Two bell cranks that raise a mower's deck swing through 51 degrees on a common fixed shaft. The shaft spans the frame between two upright plates, nominally 612 mm apart between inner faces; as they are welded, the true gap varies, and shims will make up the difference. Each plate has an 11 mm hole for an M10 bolt from outside. Each crank's hub runs on two dry bushes, centred about 226 and 294 mm from the machine's middle. If the deck jams, each side loads the shaft with 1,500 N from an actuator, 32 mm in from the plate, and up to 1,040 N from the deck, 88 mm in. If the jam is at the deck's front, its load comes instead through a tie rod from the front crank: up to 2,740 N, 58 mm in and against the actuator. Grass, water and dust get everywhere. Annual need is 500 shafts.

The bushes want a smooth, true surface where they run, near the shaft's ends. Bright C45 bar has that as bought, but blackening would hardly keep rust off it in wet grass, and the rust would wear the bushes' lining. So the shaft is hard-chromed C45 bar, 20 mm f7, as sold for piston rods, and needs no further finish. The lathe only faces, chamfers and taps the ends. That leaves bare steel there, but the bushes don't run on it.

The diameter comes from the jammed deck. Even if both loads pulled the same way, the moment would be 1,500 × 32 + 1,040 × 88 = 140 N·m. A 20 mm bar has a section modulus of 785 mm³, which gives 178 MPa, under 60% of the 305 MPa yield of normalised C45. A jam at the deck's front loads the shaft less: the tie rod gives 2,740 × 58 = 159 N·m, and the actuator, which pushes the other way, takes off about 45 N·m, which leaves some 115 N·m.

The length is 607 mm. That leaves 2.5 mm for shims at each end, so the shaft can be fitted to the frame as welded without forcing the plates apart. Each end is tapped M10, 20 mm deep, for the bolt through the plate. The ends have 0.5 mm chamfers, so that they don't scrape the bushes when the shaft is pushed through.

CAD program (build123d, mm):

```python
"""Lift shaft."""

from build123d import *

PITCH = {3: 0.5, 4: 0.7, 5: 0.8, 6: 1, 8: 1.25, 10: 1.5}
EDGE = 0.5  # lead-in chamfer of turned pieces
END_THREAD = 20
TUBE_W = 30
RAIL_X = 291
RAIL_OUT = RAIL_X + TUBE_W / 2
LIFT_SHAFT_D = 20  # hard-chromed C45 bar, f7, as bought
SHIM_T = 2.5
SHAFT_END = RAIL_OUT - SHIM_T
Z = Vector(0, 0, 1)
SIDES = (-1, 1)
CUT = Mode.SUBTRACT


def at(x, y, z, way=Z, across=None):
    """A place whose z axis points along way."""
    return Plane(origin=(x, y, z), x_dir=across, z_dir=way).location


def turned(*profile):
    """A body of revolution about z from (radius, z) corners."""
    with BuildPart() as body:
        with BuildSketch(Plane.XZ):
            Polygon(*profile, align=None)
        revolve(axis=Axis.Z)
    return body.part


def tapped_hole(size, depth):
    """What tap and tap drill take out, down from z = 0."""
    core, drilled = (size - PITCH[size]) / 2, depth + 3 * PITCH[size]
    return turned((0, 0), (size / 2, 0), (size / 2, -depth), (core, -depth), (core, -drilled), (0, -drilled - 0.6 * core))


def rims(shape, *levels):
    """The round edges at the given heights."""
    return shape.edges().filter_by(GeomType.CIRCLE).filter_by(lambda e: any(abs(e.center().Z - z) < 1e-3 for z in levels))


with BuildPart() as shaft:
    Cylinder(LIFT_SHAFT_D / 2, 2 * SHAFT_END)
    chamfer(rims(shaft.part, -SHAFT_END, SHAFT_END), EDGE)
    with Locations(*[at(0, 0, s * SHAFT_END, Z * s) for s in SIDES]):
        add(tapped_hole(10, END_THREAD), mode=CUT)

result = shaft.part
```
